This is the outer half of a toy robot's right shin and foot, which share one level sole and hold the drive. The datum is the floor under the knee axis, on the seam; inner half and outside trims will follow yours. The knee is 124.8 mm up, on a 9.1 mm journal, and a 3 mm linkage pin lies 12 mm ahead of it. The thigh turns there by 12° either way; its thrust ribs stand 19.3 mm from the seam above the journal and 19.8 mm below it, under an 18 mm disc. The gearcase's face is 7 mm from the seam, with 3.8 mm pegs 18 mm ahead, 33 mm up, and 22 mm behind, 34.5 mm up. Its motor, 2.3 mm ahead and 21.3 mm up, ends 34 mm from the seam. The 30 mm driven wheels turn 34 mm behind and reach 21 mm out; 24 mm idlers, reaching 14 mm out, run 64 mm ahead on a 3 mm axle. The robot is 370 mm tall, weighs up to 1.2 kg and must not tip; 100,000 a year.

With a level sole there is no ankle to move, so shin and foot are one ABS moulding with 1.8 mm walls and no joint to break. Over much of the foot, though, a frame stands 1.5 mm proud and is not hollowed behind, so the wall there is 3.3 mm as drawn. It would cool about 3.4 times as long as the rest, and may sink and warp. Before the mould is made, the room must follow the frame 1.5 mm further out, to bring that wall back to 1.8 mm. It must stop 1.8 mm inside the frame's borders, or only 0.3 mm of wall is left along them.

The drive is held by posts that grow from the side wall. Two have 4 mm holes for the gearcase's pegs, and a third ends 0.2 mm behind the motor, so that it cannot back out. Others take the idler axle, in a 3.35 mm hole, and the linkage pin. Closing the boot fixes everything, with six screw bosses round the edge.

The sole lies 4 mm above the floor, with windows for the wheels. The foot is about 160 mm long, and skids under toe and heel hang 1.5 mm off the floor. They catch the robot when it rocks, yet do not drag. The idlers' window ends 14.8 mm from the seam, because the post stops a drifting idler only at 14.3 mm: with a window of 14.2 mm, the wheel would rub on the sole first. The inner half needs the same width.

The shin ends in a narrow hollow tongue, 19 mm from seam to face, with a 9.45 mm knee hole. Only its top reaches into the thigh; with the leg straight, about 7 mm of it shows between thigh and shin.

The model, in CadQuery:

```python
"""Right boot outer. x runs backward and y up from the floor; the seam is at z = 0. It is drawn toward +z, and mirrored to -z at the end."""

import math
import cadquery as cq

WALL = 1.8
DRAFT, SHUT = 1, 2  # on walls and bosses; on the borders of panels and trims
SUNK = 1.5  # how far a hull reaches below its parting
PIN_DRAFT = 0.6  # on bosses, ribs and core pins
WINDOW_DRAFT = 3  # round tall windows, where cavity and core shut on each other
PEG_D = 3
BIG = (2.6, 8)
HIP_Z = 174
THIGH = 50
STRIDE = 10
KNEE_Z = HIP_Z - THIGH * math.cos(math.radians(STRIDE))
KNEE_D = 18
KNEE_PIVOT = 9.1
TONGUE, TONGUE_H = [(-21, 108), (9, 108), (9, 134, 8), (-21, 131, 6)], 19  # the shin's top, which reaches into the thigh
KNEE_SEAT = TONGUE_H + 0.5
SHIN = ((46, -33, 24, 30, 2.4), (66, -35.5, 27, 32, 2.3), (90, -39, 30, 33, 2.2), (110, -38, 26, 31.5, 2.2), (128, -34, 18, 29, 2.3))
FOOT = ((-71, -40, 40, 39.5, 2.5), (-55, -46, 46, 41.5, 2.9), (-36, -54, 54, 42, 3.2), (-10, -59, 59, 42, 3.2), (14, -63, 63, 42, 3.1), (34, -54, 54, 40.5, 3),
        (48, -45, 45, 38, 3))
TOE_DOME, HEEL_DOME, SOLE_Z, FOOT_RISE = 25, 15, 4, 1.5
INSTEP = [(-61, 25), (-66, 38, 30), (-70, 50), (-36, 68), (3, 68), (-15, 45, 40), (-25, 28)]
INSTEP_Z = 17
SHIN_HEM = [(-50, 80), (-37, 93, 10), (-23, 117, 2), (-8, 120), (10, 121), (35, 118), (35, 150), (-50, 150)]
SHIN_PLATE = ((48, -34.8, 0, 13, 3), (66, -37.3, 0, 15.5, 3), (90, -40.6, 0, 19, 3), (118, -38, 0, 20, 3))
FOOT_FRAME = [(-68, -10), (-73, 25, 40), (-82, 52), (-70, 60), (-30, 75), (6, 80), (26, 75), (36, 40, 40), (37, 25), (75, 25), (75, -10)]
TOE_RIBS = ((-45, 52), (-53, 48))
TOE_LINE, SOLE_LINE = [(-67.3, 39), (-66.1, 39), (-69.6, 50), (-70.8, 50)], [(-27, 27.2), (38, 24.4), (38, 25.6), (-27, 28.4)]
SKIDS = (-93, 54)  # under toe and heel, against rocking
CALF_NOTCHES = [(15, 72.5), (16, 76.5), (16, 80.5), (15, 84.5)]
KNEE_PLAY = 0.35
ROD_OFFSET = 12
ROD_T = 4
BOOT_SCREWS = [(-85, 14, 10), (-30.5, 93, 2), (-37, 48, 14), (24, 52, 14), (17, 106, 6), (54, 16, 14)]
INSTEP_PEGS, ANKLE_PEGS = [(-52, 32), (-28, 37)], [(12, 28), (12, 40)]
MODULE = 0.5
MOTOR_TEETH, WHEEL_TEETH, PINION_TEETH, AXLE_TEETH = 10, 40, 12, 38  # three spur stages in each foot, 42 : 1
TYRE_D = 30
WHEEL_D = 24
HUB_L = 13.7
AXLE_D = 3
AXLE_AT, IDLER_AT, CLIMB = (34, TYRE_D / 2), (-64, WHEEL_D / 2), 150  # CLIMB: direction from the axle to the gear that drives it
LAST_STAGE = MODULE * (PINION_TEETH + AXLE_TEETH) / 2
SECOND_AT = (AXLE_AT[0] + LAST_STAGE * math.cos(math.radians(CLIMB)), AXLE_AT[1] + LAST_STAGE * math.sin(math.radians(CLIMB)))
FIRST_AT = (SECOND_AT[0] - MODULE * (PINION_TEETH + WHEEL_TEETH) / 2, SECOND_AT[1])
MOTOR_AT = (FIRST_AT[0] - MODULE * (MOTOR_TEETH + WHEEL_TEETH) / 2, SECOND_AT[1])
CASE_H = 7
CASE_PEGS = [(-18, 33), (22, 34.5)]
WHEEL_WINDOWS = ((AXLE_AT[0], 13.5, HUB_L + CASE_H + 1.5), (IDLER_AT[0], 12, HUB_L + 1.1))  # in the sole: middle, half length, half width; an idler meets its post 0.5 before the end


def sin(angle):
    return math.sin(math.radians(angle))


def cos(angle):
    return math.cos(math.radians(angle))


def tan(angle):
    return math.tan(math.radians(angle))


def rect(x0, y0, x1, y1, r=0):
    return [(x0, y0, r), (x1, y0, r), (x1, y1, r), (x0, y1, r)]


def moved(points, x, y, angle=0):
    return [(x + p[0] * cos(angle) - p[1] * sin(angle), y + p[0] * sin(angle) + p[1] * cos(angle), *p[2:]) for p in points]


def outline(points, z=0, inset=0):
    """A closed wire through corners (x, y) or (x, y, radius), drawn in by inset."""
    if sum(a[0] * b[1] - a[1] * b[0] for a, b in zip(points, [*points[1:], points[0]])) < 0:
        points = points[::-1]
    spots, bends = [cq.Vector(p[0], p[1], z) for p in points], []
    for k, (corner, here) in enumerate(zip(points, spots)):
        come, go = (here - spots[k - 1]).normalized(), (spots[(k + 1) % len(spots)] - here).normalized()
        turn = math.atan2(come.cross(go).z, come.dot(go))
        inward = cq.Vector(-come.y - go.y, come.x + go.x, 0).normalized()
        here = here + inward * (inset / math.cos(turn / 2))
        if len(corner) < 3 or not corner[2]:
            bends.append([here])
            continue
        r = max(corner[2] - math.copysign(1, turn) * inset, 0.15)
        reach = r * math.tan(abs(turn) / 2)
        bends.append([here - come * reach, here + inward * math.copysign(r / math.cos(turn / 2) - r, turn), here + go * reach])
    edges = []
    for bend, after in zip(bends, [*bends[1:], bends[0]]):
        if len(bend) > 1:
            edges.append(cq.Edge.makeThreePointArc(*bend))
        edges.append(cq.Edge.makeLine(bend[-1], after[0]))
    return cq.Wire.assembleEdges(edges)


def pad(points, wide, narrow, draft=DRAFT, inset=0, bevel=0, true_at=None):
    """An outline extruded from z = wide to z = narrow with draft; bevel chamfers the narrow end."""
    way, true_at = math.copysign(1, narrow - wide), wide if true_at is None else true_at
    levels = [(wide, 0), (narrow - way * bevel, 0), (narrow, bevel)] if bevel else [(wide, 0), (narrow, 0)]
    return cq.Solid.makeLoft([outline(points, z, inset + more + way * (z - true_at) * tan(draft)) for z, more in levels], True)


def fence(points, at, top=60, inset=0):
    """The drafted border of a raised panel or of a trim, true to its outline at height at."""
    return pad(points, -4, top, SHUT, inset, true_at=at)


def post(x, y, d, wide, narrow, draft=DRAFT, true_at=None):
    """A round boss or pin that tapers from z = wide to z = narrow; d holds at true_at, or else at the narrow end."""
    way, true_at = math.copysign(1, narrow - wide), narrow if true_at is None else true_at
    low, high = sorted((wide, narrow))
    r_low, r_high = (d / 2 + way * (true_at - z) * tan(draft) for z in (low, high))
    return cq.Solid.makeCone(r_low, r_high, high - low, cq.Vector(x, y, low), cq.Vector(0, 0, 1))


def section(t, a, b, h, n, lean, sunk):
    """A superellipse across a hull at t: from a to b at the parting and h high. n: 2 an ellipse, 4 nearly square."""
    mid, half = (a + b) / 2, (b - a) / 2
    lean = min(lean * h, 0.3 * half)
    turns = [k * math.pi / 200 for k in range(201)]
    rise = [math.sin(v) ** (2 / n) if 0 < k < 200 else 0 for k, v in enumerate(turns)]
    fine = [(mid + (half - lean * r) * math.copysign(abs(math.cos(v)) ** (2 / n), math.cos(v)), h * r - sunk) for v, r in zip(turns, rise)]
    run = [0]
    for p, q in zip(fine, fine[1:]):
        run.append(run[-1] + math.dist(p, q))
    inner = []
    for k in range(1, 12):
        s = run[-1] * k / 12
        i = max(j for j, length in enumerate(run) if length <= s)
        inner.append([p + (q - p) * (s - run[i]) / (run[i + 1] - run[i]) for p, q in zip(fine[i], fine[i + 1])])
    points = [cq.Vector(u, t, z) for u, z in (fine[0], *inner, fine[-1])]
    ways = [cq.Vector(-lean, 0, way * h).normalized() * (run[-1] / 12) for way in (1, -1)]
    arch = cq.Edge.makeSpline(points, tangents=ways, parameters=list(range(13)), scale=False)
    return cq.Wire.assembleEdges([arch, cq.Edge.makeLine(points[-1], points[0])])


def hull(rows, grow=0, start=0, end=0, count=20):
    """A smooth half body along y through rows (y, x0, x1, height, fullness), grown by grow. It reaches a little below the parting.
    start, end: the depth of a dome that closes that end."""
    rows = [(t, a, b, h + SUNK, n) for t, a, b, h, n in rows]
    for way, depth in ((-1, start), (1, end)):
        t, a, b, h, n = rows[-(way > 0)]
        dome = [(t + way * depth * sin(v), *((a + b) / 2 + s * (b - a) / 2 * cos(v) for s in (-1, 1)), h * cos(v), n)
                for v in (25, 45, 62, 76, 87) if depth]
        rows = rows + dome if way > 0 else dome[::-1] + rows
    steps = [math.hypot(q[0] - p[0], max(abs(v - u) for u, v in zip(p[1:4], q[1:4]))) for p, q in zip(rows, rows[1:])]
    rates = [[(v - u) / h for u, v in zip(p, q)] for p, q, h in zip(rows, rows[1:], steps)]
    slopes = [rates[0], *([2 * p * q / (p + q) if p * q > 0 else 0 for p, q in zip(u, v)] for u, v in zip(rates, rates[1:])), rates[-1]]

    def row(s):
        k = 0
        while k < len(steps) - 1 and s > steps[k]:
            s, k = s - steps[k], k + 1
        f, h = s / steps[k], steps[k]
        return [(1 + 2 * f) * (1 - f) ** 2 * u + f * (1 - f) ** 2 * h * p + f * f * (3 - 2 * f) * v + f * f * (f - 1) * h * q
                for u, v, p, q in zip(rows[k], rows[k + 1], slopes[k], slopes[k + 1])]

    wires, total = [], sum(steps)
    for i in range(count):
        s = total * (i / (count - 1) - 0.06 * sin(360 * i / (count - 1)))  # sections lie closer toward the ends
        (t, a, b, h, n), before, after = row(s), row(max(s - 2, 0)), row(min(s + 2, total))
        tilts = [math.atan2(way * (after[k] - before[k]), after[0] - before[0]) for k, way in ((1, -1), (2, 1), (3, 1))]
        t -= grow * math.sin(max(tilts, key=abs))
        a, b, h = (v + way * grow * math.cos(tilt) for v, way, tilt in zip((a, b, h), (-1, 1, 1), tilts))
        wires.append(section(t, a, b, h + 0.02 * grow, n, tan(DRAFT), SUNK + 0.02 * grow))
    return cq.Solid.makeLoft(wires)


def lengthwise(solid):
    """Turns a hull so that its rows run along x and their x0, x1 become -y."""
    return solid.moved(cq.Location(cq.Vector(0, 0, 0), cq.Vector(0, 0, 1), -90))


def group(solids):
    """Several solids on one workplane, to be joined or cut together."""
    return cq.Workplane("XY").newObject(list(solids))


def relief(surface, *borders):
    """Panels: what the borders cut out of a grown hull."""
    return group(solid for border in borders for solid in surface.intersect(border).Solids())


def recess(surface, points, at, low):
    """A sunk panel or a line in a curved skin, down to the surface of a smaller hull; true to its outline at height at."""
    return pad(points, 60, low, true_at=at).cut(surface).Solids()


def height(solid, x, y):
    """Where a body's top lies over x, y."""
    line = cq.Edge.makeLine(cq.Vector(x, y, -50), cq.Vector(x, y, 100))
    return max(vertex.Z for vertex in line.intersect(solid).Vertices())


def tube(x, y, d, hole, low, high=50):
    """A hollow boss that hangs from the wall down to low."""
    profile = [(hole / 2, low), (d / 2, low), (d / 2 + (high - low) * tan(DRAFT), high), (hole / 2 - (high - low) * tan(PIN_DRAFT), high)]
    return cq.Workplane("XZ", origin=(x, y, 0)).polyline(profile).close().revolve(360, (0, 0, 0), (0, 1, 0)).val()


def bosses(spots, screw=BIG):
    """Bosses with pilot holes of 0.8 d; spots are x, y and the level of the boss's end."""
    return [tube(x, y, round(2.1 * screw[0], 1), round(0.8 * screw[0], 1), z) for x, y, z in spots]


def peg_holes(surface, spots, deep=8):
    tops = [(x, y, height(surface, x, y)) for x, y in spots]
    return [post(x, y, PEG_D + 0.1, top - deep, top + 4, PIN_DRAFT, true_at=top) for x, y, top in tops]


def shin_hull(grow=0):
    return hull(SHIN, grow, count=12)


def foot_hull(grow=0):
    return lengthwise(hull(tuple((t, a - SOLE_Z, b - SOLE_Z, h, n) for t, a, b, h, n in FOOT), grow, TOE_DOME, HEEL_DOME, count=26))


def calf_bump(grow=0):
    bump = lengthwise(hull(((8, -91.6, -65.4, 22.5, 2), (14, -92, -65, 23, 2)), grow, 32, 9.5, count=12))
    return bump.moved(cq.Location(cq.Vector(0, 0, 15)))


def sole(inset=0):
    return pad(rect(-130, -90, 90, SOLE_Z + inset), 60, -5, true_at=0)


def boot_skin(foot, raised):
    lined, calf = foot_hull(FOOT_RISE - 0.6), calf_bump()
    return (
        cq.Workplane(obj=foot)
        .union(relief(raised, fence(FOOT_FRAME, 25).cut(pad(INSTEP, 60, INSTEP_Z, SHUT, true_at=32))))
        .union(relief(foot_hull(FOOT_RISE + 1), *(pad(moved(rect(-1.3, -6, 1.3, 6, 1.2), x, y, 22), -1, 12, SHUT) for x, y in TOE_RIBS)))
        .cut(group(recess(lined, TOE_LINE, 8, -1) + recess(lined, SOLE_LINE, 40, 30)))
        .union(shin_hull())
        .union(hull(SHIN_PLATE, count=8))
        .union(calf)
        .cut(group(pad(rect(x, y - 1.1, x + 1.1, y + 1.1), 45, height(calf, x + 0.5, y) - 0.7) for x, y in CALF_NOTCHES))
        .cut(group([sole(), pad(SHIN_HEM, 45, -5, true_at=15), post(0, KNEE_Z, KNEE_D + 1.4, 45, KNEE_SEAT)]))
        .union(group([pad(TONGUE, -1, TONGUE_H, bevel=2), *(pad(rect(x, 1.5, x + 6, SOLE_Z + 1, 0.8), -1, 4.5) for x in SKIDS)]))
        .union(group(pad(rect(x - long - 3, SOLE_Z - 0.3 - wide * tan(WINDOW_DRAFT - DRAFT), x + long + 3, 9), -1, wide + 1.8, WINDOW_DRAFT, true_at=0)
                     for x, long, wide in WHEEL_WINDOWS))
    )


def boot_room(foot):
    return (
        cq.Workplane(obj=foot_hull(-WALL))
        .union(shin_hull(-WALL))
        .union(hull(SHIN_PLATE, -WALL, count=8))
        .union(calf_bump(-WALL))
        .cut(group([sole(WALL), pad(SHIN_HEM, 45, -5, inset=-WALL, true_at=15), post(0, KNEE_Z, KNEE_D + 1.4 + 2 * WALL, 45, KNEE_SEAT - WALL)]))
        .union(pad(TONGUE, -2, TONGUE_H - WALL, inset=WALL, bevel=1))
        # posts: gearcase, motor's end, idler axle, leg rod's pin
        .cut(group([*(tube(x, y, 6.8, 4, CASE_H + 0.1) for x, y in CASE_PEGS), tube(MOTOR_AT[0], MOTOR_AT[1], 9, 6, CASE_H + 27.2),
                    tube(*IDLER_AT, 6.4, AXLE_D + 0.35, HUB_L + 0.6), tube(-ROD_OFFSET, KNEE_Z, 7, 3.3, ROD_T / 2 + 0.25)]))
        .union(group(pad(rect(x - long, -5, x + long, 8.5), -3, wide) for x, long, wide in WHEEL_WINDOWS))
        .union(group([pad(rect(-ROD_OFFSET - 6, KNEE_Z + 4, 6.5, KNEE_Z + 20), -3, 8),
                      post(0, KNEE_Z, KNEE_PIVOT + KNEE_PLAY, 10, TONGUE_H + 3, PIN_DRAFT, true_at=TONGUE_H),
                      *peg_holes(foot, INSTEP_PEGS)]))
    )


foot, raised = foot_hull(), foot_hull(FOOT_RISE)
room = boot_room(foot).union(group(peg_holes(raised, ANKLE_PEGS))).cut(group(bosses(BOOT_SCREWS)))
below = cq.Workplane("XY").box(800, 900, 90, centered=False).translate((-400, -400, -90))

result = boot_skin(foot, raised).cut(room).cut(below).mirror("XY")
```
